A hole in the top of a robot's base lets a hex key reach a screw inside, which is loosened whenever the drive belt is tensioned. This part closes the hole against dust and fingers in between. The hole is 22 mm in diameter and goes through a 6 mm aluminium wall; above it is a round recess, 31 mm across, with its floor 8 mm below the base's top face, which the part must not stand above. The roof slopes down to the rear here, so the recess is about 6.5 mm deep at its front and less than 1 mm at its rear. Below the wall there is free room. It has to go in and come out by hand many times, without tools or loose screws, and must not shake out as the arm works. 1,500 are needed a year.

Something that snaps in and out of a plain hole has to be soft, so the cap is moulded in TPE in one piece.

A hollow plug goes through the hole. At the top of the wall it is just over 22 mm across and fits tightly; behind the wall a bead of 23 mm diameter catches and holds it. Below the bead it tapers to 20.6 mm, so that it finds the hole. The bead stands only 0.6 mm proud of the plug, and the soft material strips off the mould without a slide.

The head is 30 mm across, which leaves 0.5 mm all round in the recess, and 8 mm high, so it ends level with the base's top face. At the rear it stands about 7 mm above the sloping roof, and there fingers can grip it to pull it out. It is a hollow shell with a 1.6 mm roof and a thin skirt that rests on the recess floor. That saves material and avoids a thick lump that would sink as it cools.

The part in CadQuery (millimetres):

```python
"""Access cap."""

import cadquery as cq

CAP_HOLE = 22
CAP_WALL = 6
CAP_D = 30
CAP_HIGH = 8

r, plug = CAP_D / 2, CAP_HOLE / 2
cap = (
    cq.Workplane("XZ")
    .polyline([
        (0, CAP_HIGH), (r - 0.3, CAP_HIGH), (r, 0), (r - 1.4, 0), (r - 1.7, CAP_HIGH - 1.6), (plug + 0.15, CAP_HIGH - 1.6),
        (plug - 0.1, -CAP_WALL), (plug + 0.5, -CAP_WALL - 0.4), (plug - 0.7, -CAP_WALL - 2.5), (plug - 1.4, -CAP_WALL - 2.5),
        (plug - 1.7, CAP_HIGH - 1.6), (0, CAP_HIGH - 1.6),
    ])
    .close()
    .revolve(360, (0, 0), (0, 1))
    .faces(">Z").edges().fillet(2)
)

result = cap
```
